This part joins the two covers of a small servo (50,000 a year) and carries its motor, gear pins, lower output bearing and angle sensor. Heights are from its rear face, distances from the output axis; the front face is at 17.5 mm, and 2 mm screws enter both 40 x 20 mm faces on a 35 x 15 mm pattern centred at 10.1 mm. At 19.8 mm sits a 17 mm motor, its face at 12.6 and its 6 mm nose above. Over its shaft, which ends at 16.6, a 1.5 mm pin starts at 18.6 and pushes outward with 25 N; a turning hat of 8.7 mm bore surrounds that support. At 10.8 mm, a 5 x 2 mm bush starts at 13.4 and takes 120 N; a 15.7 mm wheel above it reaches the motor pinion at 15.6 to 16.6. On the axis are a 9 x 2.5 mm bearing, top at 15.1, taking 130 N, and the sensor's 6.5 mm pilot, face at 7.8. Two 1.6 mm screws, 13 mm apart across the case, hold the sensor. Behind it lies a circuit board 17.4 mm wide, its front at 3 mm, and at that end of the case the rear cover's cable grommet has a 7 mm wide flange, to be held from both sides.

Every gear centre depends on this part, so its seats belong in one piece. Glass-filled nylon, injection moulded, gives them in one shot with half a degree of draft along the output axis.

A deck, 1.5 mm thick over the electronics and 2.5 mm over the motor, separates the gears from two rear pockets, one round for the motor and one for the electronics. About 1.5 mm of wall remains beside the motor.

The short pin needs a support over the turning shaft, so a bridge stands on the deck. Two legs lie across the case, and a third stands on the outer side, where the 25 N pushes. The core rises through the motor's nose hole to form the underside, so no slide is needed. The deck's room is 1.5 mm longer than the wheel needs, to let it slide in under the bridge.

Bearing and bush seats are 8.95 and 4.945 mm, for a press fit. The sensor's seat continues the bearing housing. One 1.75 mm pilot hole per corner takes a screw from each end.

CAD program (CadQuery, mm):

```python
"""Middle case. z = 0 lies 10.5 mm behind its rear face, and x = 0 at the middle of its length; the output axis is at x = 10.1."""

import math
import cadquery as cq

LENGTH = 40
WIDTH = 20
REAR_SEAM, FRONT_SEAM = 10.5, 28
DRAFT = 0.5
SLOPE = math.tan(math.radians(DRAFT))
SWELL = (FRONT_SEAM - REAR_SEAM) * SLOPE  # a side; the case is widest at the rear seam
CORNER_R = 1.4
SEAM_BREAK = 0.1
WALL = 1.2
LIP, FRONT_LIP, LIP_HEIGHT, LIP_PLAY, REGISTER_PLAY = 0.8, 1, 1, 0.05, 0.02
LEAD_IN, INSIDE_R, FLOOR_R = 0.3, 0.4, 0.3
OUTPUT_X = 10.1
CASE_SCREW = dict(d=2, length=16, head_d=3.5, head_h=1.4, pilot=1.75)
POT_SCREW = dict(d=1.6, length=5, head_d=3, head_h=1.2, pilot=1.4)
SCREW_X = 17.5
SCREW_Y = 7.5
COLUMN_R = 1.9
CORNERS = [(sx * SCREW_X, sy * SCREW_Y) for sx in (-1, 1) for sy in (-1, 1)]
CENTRES = 9
OUTPUT_CENTRES = 10.8
FIRST_WHEEL = dict(module=0.3, teeth=51, shift=-0.4, thinning=0.05)
MIDDLE_X = OUTPUT_X - OUTPUT_CENTRES
MOTOR_X = MIDDLE_X - CENTRES
MIDDLE_PIN_D = 2
SHORT_PIN_D = 1.5
PIN_BUSH = dict(d=5, bore=MIDDLE_PIN_D + 0.01, grip=0.055, lead_in=0.15)
DECK_TOP, DECK, GEAR_CLEARANCE = 25.6, 1.5, 0.35
BUSH_LENGTH = 2
BUSH_PROUD = 0.1
BEARING_GRIP, PIN_GRIP = 0.05, 0.015  # interference in the moulded seats; the gears then shut each part in
DECK_BUSH_Z = 23.9
BRIDGE_SPAN, BRIDGE_WIDTH, BRIDGE_HUB_D, BRIDGE_ARCH_D, BRIDGE_RIB = 8, 2.4, 4.8, 5, 1.4
BRIDGE_UNDER, SHORT_PIN_Z, BRIDGE_SHOULDER, BRIDGE_TOP = 27.5, 29.1, 30, 31.9
FIRST_GEAR_SLIDE = 1.5  # the first wheel slides this far in under the bridge
LOWER_BEARING = dict(bore=4, outside=9, width=2.5)
LOWER_BEARING_Z = DECK_TOP - LOWER_BEARING["width"]
RELIEF_DEPTH = 0.2
MOTOR_D = 17
MOTOR_FACE_Z = 23.1
MOTOR_GLUE_GAP = 0.05
MOTOR_NOSE_D = 6
MOTOR_NOSE = 1.2
MOTOR_HOLE_R = 5
PIP_D = 1.4
PIP_HEIGHT = 0.8
PILOT_PLAY = 0.02  # the motor's nose and the potentiometer's pilot are push fits
POT_FACE_Z = 18.3
POT_PILOT_D = 6.5
POT_SCREW_Y = 6.5
POT_BOSS_WIDTH = 3.6
BOARD_Z = 12.5
BOARD_THICKNESS = 1
LEDGE_X = (2.5, 13.6)
LEDGE_WIDTH = 1.2
END_LIP_Y = 4.1
END_LIP_WIDTH = 1.4
POCKET_X0, PARTITION = -3.5, 0.8


def level(z, x=0, y=0):
    return cq.Workplane("XY", origin=(x, y, z))


def pocket(sketch, depth, x=0):
    """A drafted room whose floor is blended into its walls."""
    room = level(REAR_SEAM, x).placeSketch(sketch).extrude(depth, taper=DRAFT)
    return room.faces(">Z").edges().fillet(FLOOR_R)


def tip_r(gear):
    return gear["module"] * (gear["teeth"] / 2 + 1 + gear["shift"])


def rounded(length, width, r):
    return cq.Sketch().rect(length, width).vertices().fillet(r).reset()


def room_outline(inset, column, inside_r=INSIDE_R):
    """The room inside the walls, between the four screw columns."""
    inner_corners = cq.selectors.BoxSelector((-SCREW_X, -SCREW_Y, -1), (SCREW_X, SCREW_Y, 1))
    return (
        cq.Sketch()
        .rect(LENGTH - 2 * inset, WIDTH - 2 * inset)
        .rarray(2 * (SCREW_X + column), 2 * (SCREW_Y + column), 2, 2)
        .rect(4 * column, 4 * column, mode="s")
        .reset()
        .vertices(inner_corners)
        .fillet(column)
        .reset()
        .vertices(">X or <X or >Y or <Y")
        .fillet(inside_r)
        .reset()
    )


def cored_hole(d, depth):
    """The room of a core pin that stands on z = 0 and narrows to d at its tip."""
    return cq.Workplane(obj=cq.Solid.makeCone(d / 2 + depth * SLOPE, d / 2, depth))


def seat(d, depth, taper=False):
    """The room for a part that is pushed in along +z from z = 0, with its lead-in."""
    if taper:
        room = cored_hole(d - 2 * depth * SLOPE, depth)
    else:
        room = cq.Workplane("XY").circle(d / 2).extrude(depth)
    return room.union(
        cq.Workplane(obj=cq.Solid.makeCone(d / 2 + LEAD_IN * math.tan(math.radians(30)), d / 2, LEAD_IN))
    )


def seat_from_above(d, depth, taper=False):
    """The same room, pushed in along -z."""
    return seat(d, depth, taper).rotate((0, 0, 0), (1, 0, 0), 180)


def arch():
    """The opening in the deck that centres the motor's nose and runs on under the bridge."""
    return (
        seat(MOTOR_NOSE_D + PILOT_PLAY, MOTOR_NOSE + RELIEF_DEPTH)
        .union(cored_hole(BRIDGE_ARCH_D, BRIDGE_UNDER - MOTOR_FACE_Z))
        .translate((MOTOR_X, 0, MOTOR_FACE_Z))
    )


under, board_top = DECK_TOP - DECK, BOARD_Z + BOARD_THICKNESS
mouth_r = MOTOR_D / 2 + MOTOR_GLUE_GAP + (MOTOR_FACE_Z - REAR_SEAM) * SLOPE
inside_y, lip_inset, end_lip_x = WIDTH / 2 - WALL, WALL + REGISTER_PLAY, LENGTH / 2 + SWELL - WALL - LIP_PLAY - LIP / 2
wheel_room = 2 * (tip_r(FIRST_WHEEL) + GEAR_CLEARANCE)
wheel_x = MIDDLE_X + FIRST_GEAR_SLIDE / 2

case = (
    level(REAR_SEAM)
    .placeSketch(rounded(LENGTH + 2 * SWELL, WIDTH + 2 * SWELL, CORNER_R + SWELL))
    .extrude(FRONT_SEAM - REAR_SEAM, taper=DRAFT)
    .faces("<Z or >Z")
    .edges()
    .chamfer(SEAM_BREAK)
)

# Register for the gear cover: a straight lip with a lead-in, broken at the columns and beside the first wheel
break_r = COLUMN_R + INSIDE_R
column_breaks = (
    level(FRONT_SEAM)
    .rarray(2 * (SCREW_X + break_r), 2 * (SCREW_Y + break_r), 2, 2)
    .rect(4 * break_r, 4 * break_r)
    .extrude(LIP_HEIGHT)
    .edges("|Z")
    .fillet(break_r)
)
register = (
    level(FRONT_SEAM)
    .rect(LENGTH - 2 * lip_inset, WIDTH - 2 * lip_inset)
    .extrude(LIP_HEIGHT, taper=DRAFT)
    .faces(">Z")
    .edges()
    .chamfer(LEAD_IN)
    .cut(column_breaks)
    .cut(level(FRONT_SEAM, wheel_x).rect(wheel_room / 2, WIDTH).extrude(LIP_HEIGHT))
)
case = case.union(register)

# Gear deck
deck_room = FRONT_SEAM + LIP_HEIGHT - DECK_TOP
case = case.cut(
    level(DECK_TOP)
    .placeSketch(room_outline(lip_inset + FRONT_LIP, COLUMN_R, INSIDE_R / 2))
    .extrude(deck_room, taper=-DRAFT)
).cut(
    level(DECK_TOP, wheel_x)
    .slot2D(FIRST_GEAR_SLIDE + wheel_room, wheel_room)
    .extrude(deck_room, taper=-DRAFT)
)

# Pockets for the motor and for the board
case = case.cut(pocket(cq.Sketch().circle(mouth_r), MOTOR_FACE_Z - REAR_SEAM, MOTOR_X))
board_room = (
    room_outline(WALL - SWELL, COLUMN_R)
    .push([(POCKET_X0 - LENGTH / 2, 0)])
    .rect(LENGTH, 2 * WIDTH, mode="s")
    .reset()
    .push([(MOTOR_X, 0)])
    .circle(mouth_r + PARTITION, mode="s")
    .reset()
    .clean()
    .vertices("<X")
    .fillet(INSIDE_R)
    .reset()
)
case = case.cut(pocket(board_room, under - REAR_SEAM))

# Bridge over the motor pinion, with its ribs and the seat of the short pin; a third leg backs it against the meshes
case = (
    case.union(
        level(DECK_TOP, MOTOR_X)
        .placeSketch(rounded(BRIDGE_WIDTH, BRIDGE_SPAN, INSIDE_R * 2))
        .extrude(BRIDGE_SHOULDER - DECK_TOP, taper=DRAFT)
    )
    .union(
        level(DECK_TOP, MOTOR_X - BRIDGE_SPAN / 4)
        .placeSketch(rounded(BRIDGE_SPAN / 2, BRIDGE_WIDTH, INSIDE_R * 2))
        .extrude(BRIDGE_SHOULDER - DECK_TOP, taper=DRAFT)
    )
    .union(level(DECK_TOP, MOTOR_X).rect(WALL, 2 * inside_y).extrude(BRIDGE_RIB))
    .union(level(BRIDGE_UNDER, MOTOR_X).circle(BRIDGE_HUB_D / 2).extrude(BRIDGE_TOP - BRIDGE_UNDER, taper=DRAFT))
    .cut(arch())
    .cut(seat_from_above(SHORT_PIN_D - PIN_GRIP, BRIDGE_TOP - SHORT_PIN_Z).translate((MOTOR_X, 0, BRIDGE_TOP)))
)
for y in (MOTOR_HOLE_R, -MOTOR_HOLE_R):
    pip = cq.Solid.makeCone(PIP_D / 2 - 0.15, PIP_D / 2, PIP_HEIGHT)
    case = case.union(cq.Workplane(obj=pip).translate((MOTOR_X, y, MOTOR_FACE_Z - PIP_HEIGHT)))

# Boss for the middle pin's bush
boss_top = DECK_BUSH_Z + BUSH_LENGTH - BUSH_PROUD
case = case.union(
    level(MOTOR_FACE_Z, MIDDLE_X).circle(PIN_BUSH["d"] / 2 + WALL).extrude(boss_top - MOTOR_FACE_Z)
).cut(
    seat_from_above(PIN_BUSH["d"] - PIN_BUSH["grip"], BUSH_LENGTH - BUSH_PROUD).translate((MIDDLE_X, 0, boss_top))
)

# Lower bearing housing; it runs on as the seat of the potentiometer
case = (
    case.union(
        level(under, OUTPUT_X)
        .circle(LOWER_BEARING["outside"] / 2 + WALL)
        .extrude(-(under - LOWER_BEARING_Z + WALL))
    )
    .union(
        level(under, OUTPUT_X)
        .circle(POT_PILOT_D / 2 + WALL + LEAD_IN / 2)
        .extrude(POT_FACE_Z - under, taper=DRAFT)
    )
    .union(level(under, OUTPUT_X).rect(POT_BOSS_WIDTH, WIDTH - WALL).extrude(POT_FACE_Z - under, taper=DRAFT))
    .cut(
        seat_from_above(LOWER_BEARING["outside"] - BEARING_GRIP, LOWER_BEARING["width"]).translate(
            (OUTPUT_X, 0, DECK_TOP)
        )
    )
    .cut(seat(POT_PILOT_D + PILOT_PLAY, LOWER_BEARING_Z - POT_FACE_Z).translate((OUTPUT_X, 0, POT_FACE_Z)))
)
for y in (POT_SCREW_Y, -POT_SCREW_Y):
    case = case.cut(seat(POT_SCREW["pilot"], POT_SCREW["length"], taper=True).translate((OUTPUT_X, y, POT_FACE_Z)))

# Ledges for the board
case = case.union(
    level(under)
    .pushPoints([(x, y) for x in LEDGE_X for y in (inside_y, -inside_y)])
    .rect(LEDGE_WIDTH, 2 * LIP)
    .extrude(board_top - under, taper=DRAFT)
)

# Four lips enter the rear cover. Those at the cable end stand on ribs, and hold the grommet's flange between them
rib_swell = 2 * (under - REAR_SEAM) * SLOPE
case = case.union(
    level(under, end_lip_x + WALL / 4)
    .pushPoints([(0, END_LIP_Y), (0, -END_LIP_Y)])
    .rect(LIP + WALL / 2 + rib_swell, END_LIP_WIDTH + rib_swell)
    .extrude(REAR_SEAM - under, taper=DRAFT)
).union(
    level(REAR_SEAM)
    .rarray(2 * end_lip_x, 2 * END_LIP_Y, 2, 2)
    .rect(LIP, END_LIP_WIDTH)
    .extrude(-LIP_HEIGHT, taper=5)
)

# One pilot hole through each corner takes a screw from either cover
half = (FRONT_SEAM - REAR_SEAM) / 2
for x, y in CORNERS:
    case = case.cut(seat(CASE_SCREW["pilot"], half, taper=True).translate((x, y, REAR_SEAM)))
    case = case.cut(seat_from_above(CASE_SCREW["pilot"], half, taper=True).translate((x, y, FRONT_SEAM)))

result = case
```
